Design the gear on the motor shaft of a sweeping roller's drive. The motor runs at 9,800 rpm and must turn the first gear at about 2,400 rpm.

That gear is of acetal and has 45 teeth of module 0.5, a pressure angle of 20° and a profile shift of −0.3. Its axis lies 14.0 mm from the motor's. Its teeth occupy 3.0 to 6.0 mm from the motor's front face. The shaft is 2.3 mm thick, with a knurl of 2.4 mm from 2.7 mm outward, and ends at 7 mm. Round it a boss of the motor, 10 mm across, stands 2.6 mm out from the front face.

A jam puts up to 0.026 N m on the shaft. The gear runs in grease in a closed case. 150,000 are needed a year.

The centre distance gives the tooth count: 14.0 = 0.25 × (45 + 11). Eleven teeth turn the gear at 9,800 × 11/45 = 2,396 rpm.

So few teeth would be undercut at the root. A profile shift of +0.3 removes most of that, and it balances the mate's −0.3, so the centre distance stays.

At 0.026 N m the teeth carry 9.5 N. On the 3 mm that mesh, that is about 21 MPa at the root, which is light for brass. Free-cutting brass turns quickly from bar, hobs cleanly and runs well against plastic.

The bore is 2.38 mm, a light press on the 2.4 mm knurl, and 1.1 mm of metal remains under the teeth. A width of 4.2 mm overlaps the mating gear on both sides. Pressed on as far as the knurl begins, though, the gear would lie only 0.1 mm from the motor's boss, and a small error would make it rub. So a flat punch presses it on flush with the shaft's end: it then lies 2.8 to 7.0 mm from the motor's front face, 0.2 mm clear of the boss, and overlaps the mating gear by 0.2 and 1.0 mm.

The part in build123d (millimetres):

```python
"""Roller pinion. z = 0 is its end toward the motor, not the motor's front face."""

from math import acos, cos, degrees, pi, radians, sin, tan
from build123d import *

CUT = Mode.SUBTRACT
WHEEL_STAGES = ((0.5, 11, 45), (0.6, 12, 48), (0.8, 12, 45))  # module, pinion, wheel
SHIFT, BACKLASH = 0.3, 0.12  # in modules
ROLLER_BORE = 2.38


def polar(r, angle, centre=(0, 0)):
    return (centre[0] + r * cos(radians(angle)), centre[1] + r * sin(radians(angle)))


def circles(d, *centres):
    with BuildSketch() as s:
        with Locations(*(centres or [(0, 0)])):
            Circle(d / 2)
    return s.sketch


def flat(outline, z0, z1, mode=Mode.ADD):
    extrude(Pos(0, 0, z0) * outline, z1 - z0, dir=(0, 0, 1), mode=mode)


def bore(d, centres, z0, z1):
    flat(circles(d, *centres), z0, z1, CUT)


def teeth(module, count, shift, phase=0):
    """Involute teeth of 20 degrees; with phase 0 a tooth points along x. The wheel of each pair has the backlash."""
    angle, pitch = radians(20), module * count / 2
    base, tip, root = pitch * cos(angle), pitch + module * (1 + shift), pitch - module * (1.25 - shift)
    thick = module * (pi / 2 + 2 * shift * tan(angle) - (BACKLASH if shift < 0 else 0))
    involute = lambda a: tan(a) - a
    half = lambda r: degrees(thick / 2 / pitch + involute(angle) - involute(acos(base / max(r, base))))
    foot, step, edges = max(base, root), 360 / count, []
    for k in range(count):
        at = lambda r, side, k=k: polar(r, phase + k * step + side * half(r))
        for side in (-1, 1):
            edges.append(Edge.make_three_point_arc(at(foot, side), at((foot + tip) / 2, side), at(tip, side)))
            if root < foot:
                edges.append(Edge.make_line(at(root, side), at(foot, side)))
        edges += [Edge.make_line(at(tip, -1), at(tip, 1)), Edge.make_line(at(root, 1), at(root, -1, k + 1))]
    with BuildSketch() as s:
        make_face(edges)
    return s.sketch


PINION_W, PINION_BORE = 4.2, 2


def pinion(module, count, shaft=PINION_BORE):
    with BuildPart() as p:
        flat(teeth(module, count, SHIFT), 0, PINION_W)
        bore(shaft, [(0, 0)], 0, PINION_W)  # pressed on the knurl of the motor's shaft
    return p.part


result = pinion(*WHEEL_STAGES[0][:2], ROLLER_BORE)
```
